In the base of a palletizing robot, a steel cable tube 100 mm across stands up through a cast-iron roof, and its collar, 120 mm across and 10 mm thick, must be held up tight against the roof's underside, where an O-ring keeps gear grease in. The same part must keep a plastic liner from dropping out: the liner's rim, 108 mm across, lies just below flush in the collar's lower face, and its nose, 98 mm across, stands 11 mm down from that face round the cables. The machined roof is free for threads and for the part out to 180 mm across, cables tug at the tube with up to 500 N, and 120 are needed a year.

A plain ring does both jobs. Its 100 mm bore lets the liner's 98 mm nose through and covers 4 mm of the rim all round. It bears on the collar from there out to 120 mm.

Four M8 on a 134 mm circle pass just outside the collar into the roof. They pull the ring over the collar's edge, so it bends. At 10 kN a screw and a lever of about 10 mm, the ring carries 40 kN x 10 mm / 2π = 64 N m. At a screw hole 21 mm of its width is left; 10 mm thick, that gives 21 x 10² / 6 = 350 mm³ and 180 MPa. S235 stands that; 8 mm would yield. The screws are of class 12.9, and at the usual torque for that, about 40 N m, each would pull nearly 30 kN: over 500 MPa, which bends the ring for good. So they are tightened to 14 N m only, which gives the 10 kN.

The outside is 160 mm, which leaves 8.5 mm of metal beyond the 9 mm holes. Nothing needs a close fit, so the ring is laser-cut from plate and blackened.

CAD program (FreeCAD, mm):

```python
"""Tube flange."""

import math

import FreeCAD as App
import Part
from FreeCAD import Vector

CLEARANCE = {3: 3.4, 4: 4.5, 5: 5.5, 6: 6.6, 8: 9, 10: 11, 12: 13.5, 16: 17.5, 20: 22}
TUBE_D = 100
TUBE_FLANGE, TUBE_PCD = (160, 10), 134  # the ring that clamps the tube's collar and traps the lower liner


def polar(r, angle):
    return r * math.cos(math.radians(angle)), r * math.sin(math.radians(angle))


def circle_of(count, across, first=0):
    return [polar(across / 2, first + 360 * k / count) for k in range(count)]


TUBE_SPOTS = circle_of(4, TUBE_PCD, 45)


def make_tube_flange():
    ring = Part.makeCylinder(TUBE_FLANGE[0] / 2, TUBE_FLANGE[1])
    ring = ring.cut(Part.makeCylinder(TUBE_D / 2, TUBE_FLANGE[1]))
    for x, y in TUBE_SPOTS:
        ring = ring.cut(Part.makeCylinder(CLEARANCE[8] / 2, TUBE_FLANGE[1], Vector(x, y, 0)))
    return ring


result = make_tube_flange()
Part.show(result)
```
